A drone's forward radar is mounted under the sloping chin of its liquid tank. Design what holds it there.

- Tank: a flat face with two M4 threaded inserts, 36 mm apart. Their flanges, 9 mm across, stand 1.5 mm proud.
- Radar: 56 mm wide, 64 mm tall, 90 g. Its back is square to the tank's face and lies 17 mm ahead of the inserts. It has two M3 threads, 36 mm apart, 36 mm from the plane of the insert flanges.
- The beam leaves the front of the radar, which must stay uncovered.
- The rotors shake the tank at up to 130 Hz. The radar must not resonate with them.
- Outdoors, with pesticide mist and daily rinsing.
- 2,000 a year.

Two faces at a right angle make an L, and at this volume that means laser-cut sheet with one bend. 5052-H32 aluminium bends without cracking and is anodised against the spray.

The weight is trivial, about 2 N at 2 g; stiffness decides the sheet. At 3.04 mm thick and 50 mm wide, upright and foot together give about 230 N/mm at the radar's screws. The radar's 90 g also tilts and rises as the sheet bends, and with the upright's own mass it acts there like some 160 g. That makes some 190 Hz on a rigid base, about one and a half times the rotors' 130 Hz. The plastic tank will lower it, so it has to be measured there.

The foot is 24 mm long and has 4.5 mm holes at 17 mm, which leaves the M4 heads clear of the bend. The upright is 46 mm tall, with 3.4 mm holes at 36 mm. It stands behind the radar and hides nothing of its front. The bend has a 4 mm inside radius. The foot rests on the insert flanges, not on the soft tank wall.

The model, in CadQuery:

```python
"""Radar bracket, drawn upside down: z = 0 is the plane of the insert flanges, and z points away from the tank.
x = 0 is the back of the radar, which looks along -x."""

import cadquery as cq

SHEET_T = 3.04  # thickness of the sheet
RADAR_SCREW = 18

RADAR_FOOT, RADAR_BOLT, RADAR_DROP, RADAR_W, RADAR_MID, BEND_R = 24, 17, 46, 50, 36, 4

t = SHEET_T
bend = BEND_R + t  # outer radius of the bend
bracket = (
    cq.Workplane("XZ")
    .moveTo(RADAR_FOOT, 0)
    .lineTo(RADAR_FOOT, t)
    .lineTo(bend, t)
    .tangentArcPoint((t, bend), relative=False)
    .lineTo(t, RADAR_DROP)
    .lineTo(0, RADAR_DROP)
    .lineTo(0, bend)
    .tangentArcPoint((bend, 0), relative=False)
    .close()
    .extrude(RADAR_W / 2, both=True)
)
bolt_holes = (
    cq.Workplane("XY")
    .pushPoints([(RADAR_BOLT, -RADAR_SCREW), (RADAR_BOLT, RADAR_SCREW)])
    .circle(4.5 / 2)
    .extrude(t)
)
screw_holes = (
    cq.Workplane("YZ")
    .pushPoints([(-RADAR_SCREW, RADAR_MID), (RADAR_SCREW, RADAR_MID)])
    .circle(3.4 / 2)
    .extrude(t)
)

result = bracket.cut(bolt_holes).cut(screw_holes)
```
